**Background:** At the rear of a spindle's drawbar, one part holds the disc springs, takes the blow of the release rod and shows two sensors where the drawbar is.

**Requirements** (distances run back from the drawbar's shoulder, clamped)
- Drawbar: 14 mm, then 20 mm of M12x1.25. It moves 8 mm forward, or 2.5 mm back if no tool is in.
- Springs: press at the shoulder's plane with up to 4.3 kN, out to 28 mm diameter.
- Shaft: 30 H7 bore from 10 mm ahead of the shoulder to 20 mm behind it.
- Release rod: rests at 40 mm, with at least 1 mm to be kept between the end faces. Its 18.9 mm face then pushes with up to 7.7 kN. An 8.8 mm nozzle, 6 mm long with an 8 x 2.5 O-ring at its root, hands over blow air.
- Sensors: at 33 mm (clamped) and 25 mm (open), faces 19 mm from the axis.
- Bearings with a 40 mm bore are fitted over it later.
- One million releases; 400 parts a year.

I make this a long nut, turned from 16MnCr5. Its rear end is struck a million times, the springs' edges work on its front face as often, and its body slides, so all three are case-hardened; only the thread stays soft, as a hard one could crack.

The body is 29.94 mm in diameter and ground, and slides in the shaft's bore. After its chamfer the front face is still 28.9 mm across, so the springs bear fully.

At 36 mm long it leaves 4 mm to the resting rod, and 1.5 mm when the drawbar sits back without a tool. A recess of 14 x 2 mm takes the rod's O-ring and squeezes its 2.5 mm cord by 0.5 mm. The rod then bears on the ring from 14 to 18.9 mm: 7,700 / 128 = 60 MPa. The nozzle enters a 9.5 mm hole.

A rim 2 mm wide, centred at 33 mm, is the sensors' target. Its 37 mm diameter leaves them a 0.5 mm gap and still passes through the bearings.

Two 4 mm holes for a pin spanner lie outside the struck ring.

The model, in build123d:

```python
"""Target nut."""

from collections import namedtuple
from math import cos, radians, sin, tan
from build123d import *

def polar(r, *angles):
    return [(r * cos(radians(a)), r * sin(radians(a))) for a in angles]


Thread = namedtuple("Thread", "d pitch core depth")
M12_FINE = Thread(12, 1.25, 10.8, 24)
DRILL_POINT = 140
CENTRE = [(0, 0)]
SLIDE_FIT = 0.06
DISC_BORE = 30
TARGET_Z = 326
TARGET_LENGTH = 36
RIM_Z = 359
RIM_D = 37
RIM = 2
SPANNER_HOLES = polar(12, 0, 180)
NOZZLE_WAY = 9.5
BLOW_SEAT = 14
BLOW_SEAT_DEPTH = 2
PIN_D = 4
CUT = Mode.SUBTRACT


def boss(d, z0, z1, at=CENTRE, mode=Mode.ADD):
    with Locations(*[(x, y, (z0 + z1) / 2) for x, y in at]):
        Cylinder(d / 2, abs(z1 - z0), mode=mode)


def bore(d, z0, z1, at=CENTRE):
    boss(d, z0, z1, at, CUT)


def turned(*outline, mode=Mode.ADD):
    """Revolves an outline of (diameter, z) corners."""
    with BuildSketch(Plane.XZ) as section:
        Polygon(*[(d / 2, z) for d, z in outline], align=None)
    return revolve(section.sketch, Axis.Z, mode=mode)


def rims(*rings):
    """The circular edges at (diameter, z)."""
    return [e for e in edges().filter_by(GeomType.CIRCLE) for d, z in rings
            if abs(2 * e.radius - d) < 0.25 and (e.arc_center - Vector(0, 0, z)).length < 0.15]


def drilled(mouths, way, d, depth, thread=None):
    """Holes that end in a drill's point, with a thread at the mouth if one is given."""
    mouth = [(d, thread.depth), (thread.d, thread.depth), (thread.d, 0)] if thread else [(d, 0)]
    tool = turned((0, 0), (0, depth + d / 2 / tan(radians(DRILL_POINT / 2))), (d, depth), *mouth, mode=Mode.PRIVATE)
    add([Plane(origin=p, z_dir=way) * tool for p in mouths], mode=CUT)


def tapped(thread, z, way, at):
    drilled([(x, y, z) for x, y in at], (0, 0, way), thread.core, thread.depth + 2 * thread.pitch, thread)


with BuildPart() as nut:
    boss(DISC_BORE - SLIDE_FIT, 0, TARGET_LENGTH)
    boss(RIM_D, RIM_Z - RIM / 2 - TARGET_Z, RIM_Z + RIM / 2 - TARGET_Z)
    chamfer(rims((DISC_BORE, 0)), 0.5)
    tapped(M12_FINE, 0, 1, CENTRE)
    bore(NOZZLE_WAY, 0, TARGET_LENGTH)
    bore(BLOW_SEAT, TARGET_LENGTH - BLOW_SEAT_DEPTH, TARGET_LENGTH)  # the push rod's O-ring seals here
    drilled([(*p, TARGET_LENGTH) for p in SPANNER_HOLES], (0, 0, -1), PIN_D, PIN_D)  # for a pin spanner

result = nut.part
```
